The rotating hub of a car's front wheel. All distances run inboard from the wheel's mounting face. The wheel has a 66 mm centre bore and five M12 studs on 114.3 mm, whose knurled necks press into 13 mm holes. A brake disc, 7 mm thick there with a 68 mm bore and a 2.5 mm chamfer, is clamped between wheel and hub. Fourteen 11 mm balls run directly on the hub, on a 58 mm pitch circle at 35 mm, with a 35 degree contact angle. A separate inner ring, 35 mm in bore, sits from 47 to 70 mm and must be held for good; its bore has a 2.2 mm chamfer at the outboard end and a 1 mm round at the inboard end. A lip seal runs on a 56 mm diameter at about 28 mm. The fixed bearing ring starts at 24 mm; a cap closes the end at 77 mm. A 1 g bend brings 1,670 N m. 40,000 a year.

One piece has to be flange, raceway and spindle, so it needs a steel that hardens where I choose. C45 is forged, turned, drilled, then induction hardened and ground.

The flange is 138 mm across and 11 mm thick, enough to seat the stud heads. Two pilots step out of it, 67.9 mm for the disc and 65.9 mm for the wheel. The disc's pilot stops short of the mounting face: it tapers down to the wheel's from 1.5 to 0.5 mm behind it. If it stood 1 mm out past the face and tapered down only at 2 mm, a 66 mm bore would hang on it almost 2 mm off the disc. The disc keeps 3 mm of full pilot. The flange root has a 2 mm fillet, which the disc's chamfer clears.

In a 1 g bend the inboard row pushes with about 26 kN. At the spindle's shoulder that makes some 840 N m on a 35 mm solid section, 200 MPa, so a 2 mm fillet goes there too. The raceway is open toward the inboard end, so the balls can go in along the axis.

The end is left soft, with a 24 mm hollow and a 5.5 mm wall. It is rolled out to 44 mm over the ring's face, which saves a nut and ends 2.5 mm short of the cap.

The part in CadQuery (millimetres):

```python
"""Hub, its end drawn as rolled over the inner ring. Z runs outboard from the wheel's mounting face, so distances inboard are negative."""

from math import cos, radians, sin
import cadquery as cq

STUDS = 5
STUD_CIRCLE = 114.3
STUD_NECK = 13
PILOT_D, DISC_PILOT_D = 66, 68
PILOT_FILLET = 2
HAT = 7
FLANGE_R, FLANGE_BACK, LAND_R, SPINDLE_R, HUB_END, SPINDLE_FILLET, BEAD_FILLET = 69, -18, 28, 17.5, -74.5, 2, 1
BALL_D = 11
PITCH_R = 29
ROWS = (-35, -59)
RACE, CONTACT, PRELOAD = 5.75, 35, 0.005
RACE_R, RACE_Z = ((RACE - BALL_D / 2 + PRELOAD) * part(radians(CONTACT)) for part in (cos, sin))
INNER_RACES = (ROWS[0] - RACE_Z, ROWS[1] + RACE_Z)
GROOVE_R = PITCH_R + RACE_R - RACE
INNER_FRONT, INNER_BACK = -47, -70


def outline(corners):
    """A face through corners (x, y) or (x, y, radius)."""
    sketch = cq.Sketch().polygon([c[:2] for c in [*corners, corners[0]]])
    for x, y, *radius in corners:
        if radius:
            sketch = sketch.reset().vertices(cq.selectors.NearestToPointSelector((x, y, 0))).fillet(*radius)
    return sketch.reset()


def turned(profile):
    """A solid round about Z from corners (r, z)."""
    return cq.Workplane("XZ").placeSketch(outline(profile)).revolve(360, (0, 0, 0), (0, 1, 0))


def raceway(z, side):
    """side: 1 for a groove inside the balls, -1 for one outside them."""
    return cq.Workplane(obj=cq.Solid.makeTorus(PITCH_R + side * RACE_R, RACE, cq.Vector(0, 0, z)))


def hub_round(end):
    """The hub before drilling; end: its inboard end, from the inner ring's seat to the hollow."""
    pilot, seat, race = PILOT_D / 2 - 0.05, SPINDLE_R + 0.02, INNER_RACES[0]
    # The disc's pilot tapers down to the wheel's behind the mounting face, so that the wheel seats on the disc
    body = turned([(0, -9), (24, -9, 8), (30, 11), (pilot - 0.5, 11), (pilot, 10.5), (pilot, -0.5), (DISC_PILOT_D / 2 - 0.03, -1.5), (DISC_PILOT_D / 2 - 0.03, -HAT, PILOT_FILLET),
                   (FLANGE_R, -HAT), (FLANGE_R, FLANGE_BACK), (46, FLANGE_BACK), (36, -22), (LAND_R, -22, 1.5), (LAND_R, race), (GROOVE_R, race),
                   (GROOVE_R, INNER_FRONT), (seat, INNER_FRONT, SPINDLE_FILLET), (seat, *end[0][1:]), *end[1:], (12, -64), (0, -64)])
    return body.cut(raceway(race, 1))


end = ((SPINDLE_R, INNER_BACK, BEAD_FILLET), (22, INNER_BACK), (22, HUB_END, 3), (12, HUB_END, 3))

stud_holes = (
    cq.Workplane("XY", origin=(0, 0, -HAT))
    .polarArray(STUD_CIRCLE / 2, 0, 360, STUDS)
    .circle(STUD_NECK / 2)
    .extrude(FLANGE_BACK + HAT)
)

result = hub_round(end).cut(stud_holes)
```
